A robot's leg link changes length by an air piston inside it. This barrel is the cylinder, and also the rail on which the link's outer tube slides.
- Inside: a 30 mm piston with an O-ring, at 8 bar.
- Ends: a cap and a gland, each with an M32 × 1 spigot that enters 13 mm and carries an O-ring ahead of its thread. The gland's inner nose is made to suit the barrel's length.
- Outside: a laminate guide bush, 36.8 mm outside and 86 mm long, bored to suit. With the leg crouched it covers 52 to 138 mm from the cap's shoulder. From there it moves 40 mm toward the cap and 2 mm away, and must stay on the barrel over its whole length.
- The bush takes the link's side load and runs without grease.
- Four a year, for indoor use.

Outward travel sets the length. The bush ends at 138 mm and moves 2 mm further, so the barrel is 140 mm long and the bush never overhangs.

The outside is 35 mm. That leaves 1.5 mm of wall over the M32 thread, and still about 0.8 mm for the bush inside its 36.8 mm. Pressure is no issue: 0.8 × 15 / 2.5 = 4.8 MPa in the plain wall, and under 9 MPa at the threads.

It starts as drawn 6061-T6 tube, threaded at both ends. The bore is ground for the piston's O-ring, and the outside for the bush. Hard anodising gives the dry bush a surface that wears slowly.

Each thread is 7.5 mm deep. Behind it a short taper leads down to the 30 mm bore, so that the O-rings slip in without being cut.

The model, in CadQuery:

```python
"""Link barrel."""

import cadquery as cq

BARREL_LEAD_IN = 1.2
SPIGOT_L = 13
BUMPER_T = 2
LINK_BORE, LINK_BARREL_D, LINK_THREAD = 30, 35, 32  # M32 x 1
LINK_IN, LINK_OUT, LINK_PISTON_L = 40, 2, 15
LINK_BUFFER_T = 28
LINK_BUFFER_SET = 4  # the air alone presses it in so far at the end of the stroke
LINK_NOSE_L = 31
LINK_BARREL_L = 2 * SPIGOT_L + LINK_BUFFER_T - LINK_BUFFER_SET + LINK_IN + LINK_PISTON_L + LINK_OUT + BUMPER_T + LINK_NOSE_L

THREAD_DEPTH = 1.1
SPIGOT_LAND = 6.5
BARREL_THREAD_L = SPIGOT_L - SPIGOT_LAND + 1
outside = LINK_BARREL_D
bore = LINK_BORE
thread = LINK_THREAD
length = LINK_BARREL_L

piece = cq.Workplane("XY").circle(outside / 2).circle(bore / 2).extrude(length)

for end, way in ((0, 1), (length, -1)):
    mouth = [(0, 0), (thread, 0), (thread, BARREL_THREAD_L), (thread - THREAD_DEPTH, BARREL_THREAD_L), (bore, BARREL_THREAD_L + BARREL_LEAD_IN), (0, BARREL_THREAD_L + BARREL_LEAD_IN)]
    piece = piece.cut(
        cq.Workplane("XZ")
        .polyline([(d / 2, end + way * z) for d, z in mouth])
        .close()
        .revolve(360, (0, 0, 0), (0, 1, 0))
    )

result = piece
```
